Please design the upright that 19 inch equipment screws to, for the rear left corner of a tower; the same part, turned half round, serves the front right.

Measure heights from its foot, and the rest from the corner where the post's side face meets the equipment's mounting plane. The post has M6 threads 32 mm behind that plane, at heights 39, 127.1, 320.8, 422, 519, 708, 822, 943.1 and 1199. Equipment needs 9.5 mm square holes for cage nuts, 22.45 mm in from the post's face. The first is at 10.7, then steps of 15.875, 12.7 and 15.875 repeat up to 1226.8. One more, at 1244, takes the top frame, whose underside is at 1257. The opening between rails starts 30 mm from the post's face.

The heaviest unit hangs by its front plate and pulls 40 N on one nut. Indoor use, 500 a year.

An angle does this job: one leg lies on the post, the other forms the mounting face. I make it from 2 mm DC01 sheet, zinc plated, 1253 mm long.

The face is 30 mm wide, right up to the opening, which leaves 2.8 mm of steel beside the squares. A nut pulling 40 N at 22.45 mm from the post bends the face with 0.9 N m. Over a 30 mm strip that is 45 MPa, so 2 mm is enough.

The other leg is 51 mm deep and puts the post's screws 19 mm from its free edge. It has nine 6.6 mm holes.

With 84 equal squares in a row, a turret punch with one square tool suits the part better than cutting each outline. The strip is sheared, punched flat and folded once.

The model, in FreeCAD:

```python
"""Rack rail B. The origin is in the middle of the tower, level with the rail's foot; the corner that the brief measures from is at x = -255, y = 256.
The constants give heights from the ground, and the foot stands at FLOOR_Z."""

import math

import FreeCAD as App
import Part
from FreeCAD import Vector

CLEAR = {3: 3.4, 4: 4.5, 5: 5.5, 6: 6.6, 8: 9.0}
U = 44.45
RACK_X = 232.55
RACK_OPEN = 450
RACK_SQUARE = 9.5
RACK_Z, RACK_UNITS, U_HOLES = 229.5, 28, (6.35, 22.225, 38.1)
RAIL_Y, RAIL_X, RAIL_T, RAIL_WEB_Y, RAIL_TOP = 256, 255, 2, 205, 1494


def rack(unit, hole):
    """Height of hole 0, 1 or 2 of a rack unit."""
    return RACK_Z + unit * U + U_HOLES[hole]


DECK_Z = 231
BOTTOM_T = 10
FLOOR_Z = DECK_Z + BOTTOM_T
PANEL_SCREW_Z = (263, 663, 1063, 1463)
HEADER_Z = 1485
EAR_HOLES = (-12.5, rack(3, 0) - rack(2, 1) - 12.5)
SHELF_Z = [z - EAR_HOLES[0] for z in (rack(2, 1), rack(6, 2), rack(20, 2))]
CAMERA_SHELF_Z, TIE_RISE, SLIDE_Z = 934, 15, 760
TIE_SCREW_Y = 224
TIE_Z = sorted([z + TIE_RISE for z in (*SHELF_Z, CAMERA_SHELF_Z)] + [SLIDE_Z])
RAIL_SCREW_Z = [280, 1440]
POST_HOLE_Z = sorted([*TIE_Z, *RAIL_SCREW_Z, *PANEL_SCREW_Z[1:-1]])


def folded(t):
    """Section of a sheet t thick, bent square at an inner radius of t."""
    x, y = RAIL_X - 2 * t, RAIL_Y - 2 * t  # centre of the bend
    tip = RACK_OPEN / 2

    def bend(r):
        k = r * math.sqrt(0.5)
        return Part.Arc(Vector(x + r, y, 0), Vector(x + k, y + k, 0), Vector(x, y + r, 0)).toShape()

    web_end = Part.makePolygon([Vector(x + t, y, 0), Vector(x + t, RAIL_WEB_Y, 0), Vector(RAIL_X, RAIL_WEB_Y, 0), Vector(RAIL_X, y, 0)])
    flange_end = Part.makePolygon([Vector(x, RAIL_Y, 0), Vector(tip, RAIL_Y, 0), Vector(tip, y + t, 0), Vector(x, y + t, 0)])
    return Part.Face(Part.Wire([*web_end.Edges, bend(2 * t), *flange_end.Edges, bend(t)]))


def make_rack_rail_a():
    squares = [rack(u, k) for u in range(RACK_UNITS) for k in range(3)][1:] + [HEADER_Z]
    rail = folded(RAIL_T).extrude(Vector(0, 0, RAIL_TOP - FLOOR_Z))
    holes = []
    for z in squares:
        corner = Vector(RACK_X - RACK_SQUARE / 2, RAIL_Y - 2 * RAIL_T, z - FLOOR_Z - RACK_SQUARE / 2)
        holes.append(Part.makeBox(RACK_SQUARE, 3 * RAIL_T, RACK_SQUARE, corner))
    for z in POST_HOLE_Z:
        base = Vector(RAIL_X - 2 * RAIL_T, TIE_SCREW_Y, z - FLOOR_Z)
        holes.append(Part.makeCylinder(CLEAR[6] / 2, 3 * RAIL_T, base, Vector(1, 0, 0)))
    return rail.cut(holes)


result = make_rack_rail_a().mirror(Vector(0, 0, 0), Vector(1, 0, 0))
Part.show(result)
```
